- Job: carry one foot of a forklift's mast inside the chassis leg. There is one on each side, so 80 a year.
- Datum: x back from the load axle, y out from the truck's middle, z up from the floor.
- Below: the floor plate, top at z 100, from x 160.5 back. Outboard: an upright plate with its face at y 425. Both can be welded to.
- Inboard: the mast rail's back at y 313, which must stay free. The rail reaches down to z 102.
- On top: the mast's foot, x 162 to 318, resting at z 260. Two M20 screws at x 195 and 285, y 362, reach 33 mm down.
- Load: about 20 kN down and 20 kN rearward.
- The two seats must be level with each other, or the mast stands crooked.

The mast's foot needs a stiff, level face 160 mm above the floor plate, with deep threads in it. A solid S355 block does this with no inner welds: 159 long, 110 wide and 160 high, about 22 kg. It is flame-cut, since only its top has to be accurate; the width may come out up to 4 mm under 110 but not over, as the rail passes 2 mm away. The block is cut 165 high, which leaves 5 mm to mill off.

The width fills the space from the upright plate to 2 mm short of the mast rail. The block can therefore be welded to both floor and plate while the rail still passes it. The rail ends only 2 mm above the floor plate, so no weld may run along the block's inboard foot. At the front the floor plate ends flush with the block, so the floor weld lies along the rear end, and two more welds run up the upright plate.

Welding pulls the chassis about, so the top is milled and tapped afterwards, both seats to one height. The two M20 threads are 40 mm deep, twice the screw's diameter, and take the 33 mm of screw with room to spare. The rearward 20 kN passes by friction under the clamped foot, so the block needs no shoulder or dowel.

The model, in CadQuery:

```python
"""Mast seat. The block inside each leg that the mast's foot is bolted to; both tops are milled level after welding.

The origin is on the milled top, midway between the threads: x 240, y 362, z 260 in the truck.
"""

import cadquery as cq

PITCH = {3: 0.5, 4: 0.7, 5: 0.8, 6: 1, 8: 1.25, 10: 1.5, 12: 1.75, 16: 2, 20: 2.5}
GAP = 0.5  # weld gaps and side play

CLEARANCE, FLOOR_T = 75, 25
FLOOR_Z = CLEARANCE + FLOOR_T
AXLE_PLATE_Y = 425
SEAT_X = (160, 320)
SEAT_T = 110
SEAT_TOP = 260
FOOT_BOLTS = [(sum(SEAT_X) / 2 + x, 362) for x in (-45, 45)]


def blind_tap(size, depth):
    """A thread down from z 0; the core hole runs three pitches on and ends in the drill's point."""
    pitch = PITCH[size]
    core, floor = (size - pitch) / 2, -depth - 3 * pitch
    return (
        cq.Workplane("XZ")
        .polyline([(0, 0), (size / 2, 0), (size / 2, -depth), (core, -depth), (core, floor), (0, floor - core * 0.6)])
        .close()
        .revolve(360, (0, 0), (0, 1))
    )


seat = (
    cq.Workplane("XY")
    .box(SEAT_X[1] - SEAT_X[0] - 2 * GAP, SEAT_T, SEAT_TOP - FLOOR_Z, centered=(True, False, False))
    .translate((0, AXLE_PLATE_Y - SEAT_T - FOOT_BOLTS[0][1], FLOOR_Z - SEAT_TOP))
)
for x, _ in FOOT_BOLTS:
    seat = seat.cut(blind_tap(20, 40).translate((x - sum(SEAT_X) / 2, 0, 0)))

result = seat
```
